Four side rollers keep a lift carriage central between its uprights, and each needs a holder that can be set sideways with shims; that makes 800 holders a year. From the roller's axis, the upright's web lies 17.7 mm outward, and the carriage bar with its nominal shim pack ends 34.3 mm inward, with two M8 screws coming through it 30 mm apart in height. The roller's 16 mm stud has a shoulder at one end, an M16 x 1.5 thread that starts 15.5 mm behind it and a total length of 32.5 mm for an 8 mm nut, and the roller pushes toward the bar with up to 3.1 kN, its middle 10 mm in front of that shoulder.

The push goes straight into the bar, so the holder can be a simple block standing on its edge. I laser cut it from 20 mm S355. That thickness puts the nut well onto the stud's thread, with 4.5 mm of stud left over.

The roller sits 20 mm from the block's middle, which bends the foot. With the two threads taken off its 48 mm height, it bears 3,100 x 20 / (32 x 20² / 6) = 29 MPa from bending and 3,100 / (32 x 20) = 5 MPa from the push itself. That makes 34 MPa, a tenth of the 345 MPa at which this plate yields.

The stud's hole is reamed to 16 mm, so that the roller can't work loose. The outer end stops 16 mm past the axis, 1.7 mm from the web, and its corners are rounded. The foot has two M8 threads, 18 mm deep, cut into the plate's edge; they end short of the stud's hole. Zinc plating protects it, since it is screwed on after the carriage is painted.

The part in CadQuery (millimetres):

```python
"""Roller ear. Is screwed to the outer bar over its shims, and holds a side roller, whose axis is the origin.
x points outward to the upright's web and y up; the stud's shoulder bears on z = 0."""

import cadquery as cq

SIDES = (-1, 1)  # below and above the roller's axis
PITCH = {3: 0.5, 4: 0.7, 5: 0.8, 6: 1, 8: 1.25, 10: 1.5, 12: 1.75, 16: 2}
MAST_Y = 355
MAST_T = 16
FORK_Y = 195
FORK_W = 180
CHEEK_Y = FORK_Y + FORK_W / 2
SIDE_ROLLER_D = 35
SIDE_STUD = 16
SIDE_PLAY = 0.2
SIDE_ROLLER_Y = MAST_Y - MAST_T - SIDE_ROLLER_D / 2 - SIDE_PLAY
EAR_T = 20
EAR_H = 48
EAR_PITCH = 30
EAR_SHIM = 2


def blind_taps(body, size, depth):
    """Threads of that depth, drilled three pitches further."""
    drill = round(size - PITCH[size] + 0.01, 1)
    return body.cboreHole(drill, size, depth, depth + 3 * PITCH[size])


foot = CHEEK_Y + EAR_SHIM - SIDE_ROLLER_Y
ear = (
    cq.Workplane("XY")
    .polyline([(foot, -EAR_H / 2), (0, -EAR_H / 2), (16, -12), (16, 12), (0, EAR_H / 2), (foot, EAR_H / 2)])
    .close()
    .extrude(EAR_T)
    .edges("|Z")
    .filter(lambda e: abs(e.Center().x) < 1)
    .fillet(20)
    .edges("|Z and >X")
    .fillet(10)
    .faces(">Z")
    .workplane(origin=(0, 0, EAR_T))
    .hole(SIDE_STUD)
)
ear = blind_taps(
    ear.faces("<X").workplane(origin=(foot, 0, EAR_T / 2)).pushPoints([(s * EAR_PITCH / 2, 0) for s in SIDES]),
    8,
    18,
)

result = ear
```
